Reinforcement for a corner of a cloth stool seat, where one screw holds the cloth to the end of a leg. All sizes are from the screw's centre.

- The cloth is 2 mm thick in all. Its two edges run 18 mm from the screw and meet at 60 degrees in a rounded tip, 30 mm out.
- The leg's end is 32 mm across with a 5 mm rim radius. About 16 mm inboard the cloth turns down over this rim, by 60 degrees, and askew to one side. Its tip flares outward by 45 degrees.
- The screw is 5 mm, with a countersunk head 10 mm across that bears on this part.
- This part is cemented to the cloth and sewn through all of it, with the stitches 3 mm from its own edge.
- The corner pulls with up to about 0.8 kN under a centred sitter, and 1.2 kN once (estimates), mostly sideways on the screw.
- It gets rained on and dried repeatedly, is in plain view, and should suit traditional hunting gear.
- One design must serve all three corners: 15,000 a year.

Cloth alone would tear at a single screw, so the patch has to spread the pull and give the head something to sink into. Vegetable-tanned leather, 2 mm thick, does both, takes a shape when damp and suits the look.

The outline follows the cloth's corner. Its sides run 16 mm from the screw, 2 mm inside the cloth's edges, and its blunt tip stops at 26 mm, so the cloth shows all round. That leaves about 13 mm of leather between the 5.5 mm hole and either side. The inner edge is a shallow arc, bowed 2 mm, and reaches 19 mm inboard, onto the turn over the rim. Corners have a 1.5 mm radius, which a steel-rule die can cut.

After cutting, the leather is dampened and eased over a last with the rim's turn and the tip's flare, so it lies on the cloth without springing up. The turn is skewed to one side as the cloth is, and one last serves all three corners.

Left bare, this leather would harden and crack as rain soaks it and it dries again. So its face and edges are dressed with a beeswax leather dressing once it is cemented and sewn on; any earlier, the wax would keep the cement from holding. The coat is thin and the surplus is wiped off, since it would stain the cloth that shows all round. It darkens the leather a little. Rain and wear take it off in time, so the owner has to renew it now and then, and the stool's care instructions must say so.

CAD program (CadQuery, mm):

```python
"""Patch."""

import cadquery as cq
from math import cos, hypot, radians, sin, tan

LEG_L = 600
PLY_T = 1
CREST, CREST_AT, CREST_EASE = 60, 16, 7  # the turn over the rim: angle, distance from the screw, half its length
WRAP, WRAP_EASE, TWIST = 0.5, 10, 0.15  # the crest curves back round the leg on both sides, further on the left
FLARE, FLARE_AT, FLARE_EASE = 45, 15, 6  # the tip turns out past the leg's end
PATCH_T = 2  # vegetable-tanned leather, its face and edges waxed once it is sewn on
PATCH_MARGIN, PATCH_TIP, PATCH_BACK = 16, 26, 17  # from the screw to the sides, the blunt tip and the inner corners
PATCH_BOW, PATCH_CORNER_R = 2, 1.5  # the inner edge is an arc
SCREW_HOLE = 5.5
PATCH_UP = cq.Vector(-sin(radians(CREST / 3)), 0, cos(radians(CREST / 3)))  # the way the leather is drawn over its last


def ramp(x, ease):
    """Nothing below 0 and x above it, with the knee rounded over ease to each side."""
    return max(x, 0) if abs(x) > ease else (x + ease) ** 2 / (4 * ease)


def on_leg(p):
    """Where a point of the flat corner, measured from its screw, lies on the leg's end."""
    over = ramp(-p.x - CREST_AT + WRAP * (hypot(p.y, WRAP_EASE) - WRAP_EASE) + TWIST * p.y, CREST_EASE)
    out = ramp(p.x - FLARE_AT, FLARE_EASE)
    crest, flare = radians(CREST), radians(FLARE)
    return cq.Vector(p.x + over * (1 - cos(crest)) - out * (1 - cos(flare)), p.y, PLY_T - over * sin(crest) + out * sin(flare))


def lying(drape, x, y):
    """A point of the draped cloth, and its normal."""
    point, along, across = (drape(cq.Vector(x + dx, y + dy, 0)) for dx, dy in ((0, 0), (0.1, 0), (0, 0.1)))
    return point, (along - point).cross(across - point).normalized()


def patch_at(p, height):
    """On the patch, measured from its screw, at a height above the canvas."""
    point, normal = lying(on_leg, p.x, p.y)
    return point + normal * PLY_T + PATCH_UP * (height / normal.dot(PATCH_UP))


def rim_points(outline, step):
    """Points in order round the outline, about a step apart."""
    edges = list(outline)
    points = []
    for edge, following in zip(edges, edges[1:] + edges[:1]):
        count = max(round(edge.Length() / step), 4)
        end = edge.endPoint()
        ahead = min((end - p).Length for p in (following.startPoint(), following.endPoint())) < 1e-5
        points += [edge.positionAt(k / count if ahead else 1 - k / count) for k in range(count)]
    return points


def rings(outline, sizes, step, place, height):
    """The outline, scaled about its origin to each size, as closed curves on the draped cloth."""
    rim = rim_points(outline, step)
    run = [0.0]
    for a, b in zip(rim, rim[1:] + rim[:1]):
        run.append(run[-1] + (b - a).Length)
    return [
        cq.Wire.assembleEdges([cq.Edge.makeSpline([place(p * size, height) for p in rim], periodic=True, parameters=run)])
        for size in sizes
    ]


def band(curves, ruled=False):
    """The surface lofted through the curves, without end caps."""
    return next(f for f in cq.Solid.makeLoft(curves, ruled).Faces() if f.geomType() != "PLANE")


def skin(curves):
    """Flat within the first ring, and lofted from there outward: the field, then the border."""
    return [cq.Face.makeFromWires(curves[0]), band(curves[:-BORDER]), band(curves[-BORDER - 1:])]


def draped(outline, sizes, step, place, thickness):
    """A flat piece as it lies: its two faces and its edge."""
    under, over = (rings(outline, sizes, step, place, height) for height in (0, thickness))
    faces = [*skin(under), *skin(over), band([under[-1], over[-1]], ruled=True)]
    return cq.Solid.makeSolid(cq.Shell.makeShell(faces))


def screw_hole(height, way, diameter=SCREW_HOLE):
    """It runs the way that the piece is drawn over its former"""
    start = cq.Vector(0, 0, height) - way * (LEG_L / 2)
    circle = cq.Wire.makeCircle(diameter / 2, start, cq.Vector(0, 0, 1))
    return cq.Solid.extrudeLinear(circle, [], way * LEG_L)


def patch_outline():
    """The patch, flat, round its screw."""
    tip, back = ((2 * PATCH_MARGIN - x) * tan(radians(30)) for x in (PATCH_TIP, -PATCH_BACK))
    outline = (
        cq.Workplane("XY")
        .moveTo(-PATCH_BACK, back)
        .threePointArc((-PATCH_BACK - PATCH_BOW, 0), (-PATCH_BACK, -back))
        .lineTo(PATCH_TIP, -tip)
        .lineTo(PATCH_TIP, tip)
        .close()
    )
    face = cq.Face.makeFromWires(outline.val())
    return face.fillet2D(PATCH_CORNER_R, face.Vertices()).outerWire()


PATCH_RINGS = [k / 16 for k in range(4, 17)]
PATCH_STEP = 1.5
BORDER = 6  # rings

patch = cq.Workplane(obj=draped(patch_outline(), PATCH_RINGS, PATCH_STEP, patch_at, PATCH_T))
patch = patch.cut(cq.Workplane(obj=screw_hole(2 * PLY_T + PATCH_T / 2, PATCH_UP)))

result = patch
```
